- Shields the grease valve of a track tensioner from stones and boots on the machine's outer side.
- Datum: the rear face of a steel bulkhead and the axis of the ram that passes through it.
- A nut 36 across flats and 12 high sits on the axis. The valve's nipple ends 52 behind the bulkhead and points backward.
- Two M8 threads in the bulkhead, 48 outboard of the axis, 44 apart, their middle 15 below the axis.
- The nut and the nipple must stay in reach, from behind and from the inner side.
- Room: 79 outboard; downward, the beam's roof is 69 below the axis at 35 outboard, and falls away further out.
- Removable. Mud and water. 80 a year.

Only the outer side needs a wall, so I leave the rest open. A closed box would hold mud round the nipple and get in the way of the grease gun.

An L of 3 mm S355, laser-cut and folded once, is enough against stones. Its short flange lies on the bulkhead under two M8 bolts, in 9 mm holes. The flange begins 35 mm from the axis, which leaves 14 mm beside the nut's corners for a socket.

The long side runs backward with its outer face 70.5 mm from the axis, inside the 79 allowed. It is 80 mm long and so covers the nipple with 28 mm to spare. It is 90 mm high at the bulkhead, from 30 above the axis to 60 below, and clears the roof. Toward its free end both corners are cut away, down to 54 mm, so there is less to catch and bend.

CAD program (CadQuery, mm):

```python
"""Valve cover. x = 0 is the bulkhead's rear face, with x forward; y runs outboard from the ram's axis; z = 0 is midway between the bolts, 15 below that axis."""

import cadquery as cq

BEAM_W = 170
COVER_T = 3
COVER_R = 4
COVER_H = 90
COVER_BOLT_Y = 48
COVER_BOLTS = 44
COVER_LINE, COVER_TAPER = [(-COVER_T / 2, 35), (-COVER_T / 2, 69), (-80, 69)], (60, 18)
CLEAR = {8: 9, 10: 11, 12: 13.5, 16: 17.5}  # clearance holes

foot = COVER_LINE[0][1]
tip, middle = COVER_LINE[-1]
outside, inside = middle + COVER_T / 2, middle - COVER_T / 2
bend_x, bend_y = -COVER_T - COVER_R, inside - COVER_R  # the bend's centre

cover = (
    cq.Workplane("XY")
    .moveTo(0, foot)
    .lineTo(0, bend_y)
    .tangentArcPoint((bend_x, outside), relative=False)
    .lineTo(tip, outside)
    .lineTo(tip, inside)
    .lineTo(bend_x, inside)
    .tangentArcPoint((-COVER_T, bend_y), relative=False)
    .lineTo(-COVER_T, foot)
    .close()
    .extrude(COVER_H / 2, both=True)
)

for way in (1, -1):
    corner = [(tip + COVER_TAPER[0], way * COVER_H / 2), (tip, way * COVER_H / 2), (tip, way * (COVER_H / 2 - COVER_TAPER[1]))]
    cover = cover.cut(cq.Workplane("XZ").polyline(corner).close().extrude(BEAM_W, both=True))

bolts = (
    cq.Workplane("YZ")
    .pushPoints([(COVER_BOLT_Y, -COVER_BOLTS / 2), (COVER_BOLT_Y, COVER_BOLTS / 2)])
    .circle(CLEAR[8] / 2)
    .extrude(-COVER_T)
)

result = cover.cut(bolts)
```
